- Function: closes the free end of a linear module's rail, supports the screw's tail and stops the carriage.
- Datum: rail end face x = 0, outwards +x; screw axis y = z = 0; bed at z -23.
- Rail threads: four M3 at y ±26, z -6 and -18.5.
- Tail bearing: 15 mm outside, from x 1.5 to 6.5. It must slide outwards as the screw warms by up to 30 °C over 200 mm.
- The screw's 6 mm end reaches x 9, with a 9 mm clip just behind the bearing.
- Two rubber stoppers, 7 mm across, strike at y ±11, z 0 with 360 N in all and may crush by 2 mm.
- A 4.6 mm grease nipple at y -10, z 6 ends 0.3 mm short of the stoppers' faces.
- Dust cover: two M3 at x 7, y ±12, seat at z 19.
- Keep it light; 1,200 are needed yearly.

A flat plate of 6061, milled and anodised, is light and needs no tooling of its own. It is 11 mm thick, which covers the end of the screw.

The bearing seat is 7.5 mm deep, so the bearing has 1 mm to slide. The screw needs 12 x 10⁻⁶ x 200 x 30 = 0.07 mm. A 13 mm hole goes on through the plate and clears the clip.

When the stoppers crush by 2 mm, the nipple would enter the plate by 1.7 mm. A recess 5.5 mm across and 2.5 mm deep takes it.

The lower corners are cut back to leave 6.5 mm under the M3 heads. The 3 mm heads then lie inside the 4.5 mm recesses and do not add to the length. The plate's top is itself the dust cover's seat, and its underside clears the bed by 0.5 mm, so the bed does not set its height. Nor do the M3 screws, which have 0.2 mm of play all round in their 3.4 mm holes: the carriage is run up to the plate, so that the ball screw centres it, before they are tightened.

The part in CadQuery (millimetres):

```python
"""Tail plate. x = 0 is the face on the rail."""

import cadquery as cq

PITCH = {2: 0.4, 2.6: 0.45, 3: 0.5, 4: 0.7, 5: 0.8}
M3_CLEAR = 3.4
EDGE = 0.5
END_HOLES = [(y, z) for y in (-26, 26) for z in (-6, -18.5)]
NIPPLE = (-10, 6)
HOUSE_W = 59.6
HOUSE_BOTTOM = -22.5
HOUSE_CORNER = 1
LID_X, LID_Y, LID_DEPTH = 7, 12, 8  # M3 for the optional dust cover
LID_Z = 19  # the plate's top, on which the dust cover lies
ROOM_R = 3.5
TAIL_T, NOTCH_X, NOTCH_Y, NOTCH_TOP = 11, 6.5, 21, -2
FLOAT_D = 15
FLOAT_DEPTH = 7.5
TAIL_BORE, TAIL_CHAMFER = 13, 1.5
NOOK_D, NOOK_DEPTH = 5.5, 2.5  # takes the nipple when the stoppers are crushed


def both_sides(half):
    return half + [(-y, z) for y, z in reversed(half)]


def drill_depth(d, depth):
    return depth + 2.5 * PITCH[d]


def house_outline(top):
    side = HOUSE_W / 2
    return both_sides([(side - HOUSE_CORNER, HOUSE_BOTTOM), (side, HOUSE_BOTTOM + HOUSE_CORNER), (side, top)])


plate = (
    cq.Workplane("YZ")
    .polyline(house_outline(LID_Z))
    .close()
    .extrude(TAIL_T)
    .faces(">Z or >X")
    .edges()
    .chamfer(EDGE)
)

notches = (
    cq.Workplane("YZ", origin=(NOTCH_X, 0, 0))
    .pushPoints([(way * (NOTCH_Y + HOUSE_W / 2), NOTCH_TOP - HOUSE_W / 2) for way in (1, -1)])
    .rect(HOUSE_W, HOUSE_W)
    .extrude(TAIL_T)
    .edges("|X")
    .fillet(ROOM_R)
)
plate = plate.cut(notches)

plate = (
    plate.faces(">X")
    .workplane(origin=(0, 0, 0))
    .cskHole(TAIL_BORE, TAIL_BORE + 2 * TAIL_CHAMFER, 90)
    .faces("<X")
    .workplane(origin=(0, 0, 0))
    .cskHole(FLOAT_D, FLOAT_D + 2 * EDGE, 90, depth=FLOAT_DEPTH)
)

plate = (
    plate.copyWorkplane(cq.Workplane("YZ"))
    .pushPoints(END_HOLES)
    .circle(M3_CLEAR / 2)
    .cutBlind(TAIL_T)
    .copyWorkplane(cq.Workplane("YZ"))
    .pushPoints([NIPPLE])
    .circle(NOOK_D / 2)
    .cutBlind(NOOK_DEPTH)
)

plate = (
    plate.copyWorkplane(cq.Workplane("XY", origin=(0, 0, LID_Z)))
    .pushPoints([(LID_X, y) for y in (-LID_Y, LID_Y)])
    .cboreHole(3 - PITCH[3], 3, LID_DEPTH, depth=drill_depth(3, LID_DEPTH))
)

result = plate
```
